Two of these form the crank inside the hub of a breaker handle, one on either side of a link and a cam. 20,000 a year.

Datum: the hub's axis, x along the lever, sizes in mm.
- Two rivets, 5.02 across, at (4.6, 4.6) and (4.6, -4.6), drive the part without play.
- A hardened dowel, 4 across, sits 12 from the axis at 77° to the lever. It is pressed in and carries the link: 1,000 N, shared by both parts.
- The cam has a 5 peg at (12, 0), which presses on each part with up to 1.9 kN when the lever is forced against the door interlock.
- Room: the two parts and the 3.4 gap between them turn in a cavity 8.7 wide, within 26 of the axis.
- Greased for life.

Four holes in a flat plate do the whole job, so this is a 2.5 mm blank of C45, pierced and blanked, then blackened. Two of them with the gap measure 8.4 mm, inside the 8.7 mm cavity.

The peg loads the plate heavily. It ends 0.1 mm short of the outer face, so 1.9 kN / (5 x 2.4 mm) = 158 MPa of bearing pressure, which C45 carries without hardening. The dowel adds only 500 N.

Play at the rivets would show up at the lever's grip, so their holes are reamed in a jig to 5.00 mm for a tight fit. The dowel's 4 mm hole is reamed in the same jig. The peg's hole is 5.1 mm, so that the cam drops in.

The outline follows the holes with a rim of about 6 mm round their centres. The thinnest web, between a rivet and the dowel, is 2.8 mm, still more than the sheet's thickness.

CAD program (FreeCAD, mm):

```python
"""Crank cheek. Two of them carry the crank pin in double shear, on either side of cam and link."""

from math import cos, radians, sin
import FreeCAD as App
import Part
from FreeCAD import Vector

RIVET_X = 4.6
RIVET_Y = 4.6
RIVET_HOLE = 5
RIVETS = [(RIVET_X, -RIVET_Y), (RIVET_X, RIVET_Y)]
CRANK_R, CRANK_ANGLE = 12, 77  # near dead centre when padlocked; 27 degrees short of it at ON, so that a trip draws the lever down
CRANK_D = 4
CHEEK_T = 2.5
CHEEK_RIM = 6
PEG_X = 12
PEG_HOLE = 5.1


def polar(r, angle):
    return r * cos(radians(angle)), r * sin(radians(angle))


CRANK_PIN = polar(CRANK_R, CRANK_ANGLE)
CHEEK = [(CRANK_PIN[0] - CHEEK_RIM, -RIVET_Y - CHEEK_RIM, 3), (PEG_X - 2, -RIVET_Y - CHEEK_RIM, CHEEK_RIM), (PEG_X + CHEEK_RIM + 2, -1, CHEEK_RIM),
         (CRANK_PIN[0] + 4, CRANK_PIN[1] + CHEEK_RIM, CHEEK_RIM), (CRANK_PIN[0] - CHEEK_RIM, CRANK_PIN[1] + CHEEK_RIM, CHEEK_RIM)]
CHEEK_HOLES = [*[(at, RIVET_HOLE) for at in RIVETS], (CRANK_PIN, CRANK_D)]

outline = Part.makePolygon([Vector(x, y, 0) for x, y, r in [*CHEEK, CHEEK[0]]])
cheek = Part.Face(outline).extrude(Vector(0, 0, CHEEK_T))
for x, y, r in CHEEK:
    middle = Vector(x, y, CHEEK_T / 2)
    corner = min(cheek.Edges, key=lambda e: e.CenterOfMass.distanceToPoint(middle))
    cheek = cheek.makeFillet(r, [corner])

for at, d in [*CHEEK_HOLES, ((PEG_X, 0), PEG_HOLE)]:
    cheek = cheek.cut(Part.makeCylinder(d / 2, CHEEK_T + 2, Vector(*at, -1)))

result = cheek
Part.show(result)
```
